At the nose of a stapling magazine we need one piece that guards the blade, leads the tape up in front of it, gathers the loop over the staple and stops the magazine's rise. Datum: the staple line on the magazine's top, x forward, z up.

The magazine is 8 mm wide and ends at about x 1.5; fix to its sides. The blade, 12.6 mm wide, stands at about x 3.5 to 3.9, its points 2.4 mm down at rest. A notched plate, 14.4 mm wide with its front at x 7.7 and its sides bent back to x 2, mounts inside your piece, and the 11 mm tape rises in front of it. A claw must reach the tape's end from ahead. A clincher 12.1 mm wide lands at x -2.9 to 2.9. The fixed nose bracket spans x 11.1 to 12.6, with a window from 2.1 to 5.1 mm off centre on the far side; its upper edge is at z -7.7 at rest. Outdoors, 100,000 a year.

All four jobs sit round the magazine's nose, so I wrap one strap round it: 0.8 mm DC01 from a progressive die, welded on and nickel plated.

Its rear ends hug the 8 mm magazine. Further forward it widens to 16 mm outside, which leaves 14.4 mm inside for the notched plate and room for blade and clincher. It stands 2.2 mm above the magazine, so the resting blade points are 4.6 mm below its rim.

The front wall's inner face is at x 9.6, leaving a 1.9 mm slot for the tape. A notch 12 mm wide in that wall's top lets the claw reach the tape's end.

Two ears behind the staple line flare out at 40 degrees and steer the loop inward. A tongue 2.4 mm wide, bent forward from the lower edge to x 13.9, passes through the bracket's window and stops the rise. Two 1.5 mm holes a side take plug welds for the plate.

CAD program (CadQuery, mm):

```python
"""Tape guide. Strap round the magazine's nose that guards the blade; its flared ears gather the loop over the staple."""

from math import atan2, cos, degrees, radians, sin, tan
import cadquery as cq


def off(point, angle, along, left=0):
    """The point that lies so far along a direction from another, and so far to its left."""
    c, s = cos(radians(angle)), sin(radians(angle))
    return point[0] + along * c - left * s, point[1] + along * s + left * c


def heading(p, q):
    return degrees(atan2(q[1] - p[1], q[0] - p[0]))


MAG_T = 0.8
MAG_R = 0.4
MAG_HALF = 4
GUIDE_HALF = 8
GUIDE_X = (-12, 10.4)
GUIDE_Z = (-7.3, 2.2)
OUTLET_X = 7.7
OUTLET_TOP = -1.2
EAR_Z = -2.4
EAR_FLARE = 40
EAR_L = 6
TONGUE_Y = (2.4, 4.8)  # stops the magazine's rise in the nose bracket's window


def outline(plane, corners):
    """A closed wire on a workplane through corners (u, v) or (u, v, radius)."""
    for i, corner in enumerate(corners):
        r = corner[2] if len(corner) > 2 else 0
        back_way = heading(corner, corners[i - 1])
        next_way = heading(corner, corners[(i + 1) % len(corners)])
        half = ((next_way - back_way + 180) % 360 - 180) / 2
        reach = r / tan(radians(abs(half)))
        first = off(corner, back_way, reach)
        plane = plane.lineTo(*first) if i else plane.moveTo(*first)
        if r:
            middle = off(corner, back_way + half, r / sin(radians(abs(half))) - r)
            plane = plane.threePointArc(middle, off(corner, next_way, reach))
    return plane.close()


def strip(path, t, r=0):
    """The section of a bent sheet: one face follows the path, the metal lies to its left; r is the inside radius."""
    ways = [heading(a, b) for a, b in zip(path, path[1:])]
    right, left = [path[0]], [off(path[0], ways[0], 0, t)]
    for p, a, b in zip(path[1:], ways, ways[1:]):
        turn = (b - a + 180) % 360 - 180
        right.append((*p, r + t * (turn > 0)))
        left.append((*off(p, a + turn / 2, 0, t / cos(radians(turn / 2))), r + t * (turn < 0)))
    return [*right, path[-1], off(path[-1], ways[-1], 0, t), *reversed(left)]


(back, front), (low, top), cheek, ear_front = GUIDE_X, GUIDE_Z, MAG_HALF + MAG_T, -5
near, root = [(back, -cheek), (-3.5, -cheek), (-1.5, -GUIDE_HALF), (front, -GUIDE_HALF)], (MAG_HALF, EAR_Z)

# flared ears
ear_plane = cq.Plane(
    origin=(0, *root),
    xDir=(1, 0, 0),
    normal=(0, -cos(radians(EAR_FLARE)), sin(radians(EAR_FLARE))),
)
bend = outline(
    cq.Workplane("YZ", origin=(back, 0, 0)),
    strip([off(root, 90 - EAR_FLARE, 1), root, off(root, -90, 1.5)], MAG_T, MAG_R),
).extrude(ear_front - back)
ear = outline(
    cq.Workplane(ear_plane),
    [(back, 1), (ear_front, 1), (ear_front, EAR_L, 0.6), (back + 3, EAR_L - 0.5, 2), (back, 2, 1)],
).extrude(-MAG_T).union(bend)

# strap, trimmed to its side view
side = outline(
    cq.Workplane("XZ"),
    [(back, low, 1), (front, low), (front, top), (-0.4, top, 0.8), (-0.4, 0), (ear_front + 0.85, 0),
     (ear_front + 0.85, EAR_Z - 1.2), (back, EAR_Z - 1.2)],
).extrude(20, both=True)
strap = outline(
    cq.Workplane("XY", origin=(0, 0, low)),
    strip(near + [(x, -y) for x, y in reversed(near)], MAG_T, MAG_R),
).extrude(top - low).intersect(side)

outlet = (
    cq.Workplane("XY", origin=(OUTLET_X, 0, OUTLET_TOP))
    .box(front - OUTLET_X, 12, 5 - OUTLET_TOP, centered=(False, True, False))
    .edges("|X")
    .fillet(0.8)
)

tongue = outline(
    cq.Workplane("XZ", origin=(0, TONGUE_Y[1], 0)),
    strip(
        [(front - MAG_T, low + 1), (front - MAG_T, low - MAG_R - MAG_T), (front + 3.5, low - MAG_R - MAG_T)],
        MAG_T,
        MAG_R,
    ),
).extrude(TONGUE_Y[1] - TONGUE_Y[0])

# holes for the plug welds that hold the notched plate
welds = cq.Workplane("XZ").pushPoints([(4.3, 0.1), (4.3, -4.7)]).circle(1.5 / 2).extrude(20, both=True)

result = strap.union(ear).union(ear.mirror("XZ")).cut(outlet).union(tongue).cut(welds)
```
